The upper body of a waiter robot stands on one square steel tube. This part joins the tube to the plate below, so that the whole upper body can be unscrewed and lifted off.

Datum: the tube's axis, y rearwards.
- Tube: 40 x 40 mm with a 2 mm wall, mild steel, standing on this part.
- Plate below: four M8 threads on an 80 mm square. Screw heads are 13 mm across and turned from above.
- The cable harness runs down inside the tube and out below. Its plug, 24 mm in diameter, must pass. The socket it goes to lies 18 mm behind the axis.
- Bending moment at the joint: 60 N m, from the loaded tray, the arms and braking.
- Indoors, out of sight. 100 a year.

A flat flange welded round the end of the tube is the plainest answer. Mild steel welds to the tube without trouble, and a laser cuts outline and holes in one go. It is powder coated together with the column.

The plate is 100 mm square, which leaves 10 mm from each screw's centre to the edge. With the screws 80 mm apart, 60 N m puts 750 N on one pair. They pull 20 mm outside the tube's wall, so the plate bends with 15,000 N mm. Over 100 x 8 mm that is 14 N/mm². Half the thickness would carry it, but a thin plate dishes under the weld and then rocks on its seat, so I stay at 8 mm.

The harness hole is 28 mm, 2 mm clear all round the plug. It sits 4 mm behind the axis, towards the socket, and goes no further because its edge then meets the tube's inner wall.

The model, in FreeCAD:

```python
"""Column foot."""

import FreeCAD as App
import Part
from FreeCAD import Vector

CLEAR = {3: 3.4, 4: 4.5, 5: 5.5, 6: 6.6, 8: 9}
COLUMN_Y = 10
FOOT_W, FOOT_T, FOOT_HOLES, FOOT_WAY_D, FOOT_WAY_Y = 100, 8, 40, 28, 14


def corners(x, y):
    return [(x, y), (-x, y), (-x, -y), (x, -y)]


def rounded(length, width, radius, thickness):
    box = Part.makeBox(length, width, thickness, Vector(-length / 2, -width / 2, 0))
    upright = [e for e in box.Edges if abs(e.CenterOfMass.z - thickness / 2) < 1e-6]
    return box.makeFillet(radius, upright)


thickness = FOOT_T
outline = rounded(FOOT_W, FOOT_W, 10, thickness)
holes = [(CLEAR[8], corners(FOOT_HOLES, FOOT_HOLES)), (FOOT_WAY_D, [(0, FOOT_WAY_Y - COLUMN_Y)])]

part = outline
for d, places in holes:
    for x, y in places:
        part = part.cut(Part.makeCylinder(d / 2, thickness + 2, Vector(x, y, -1)))

result = part
Part.show(result)
```
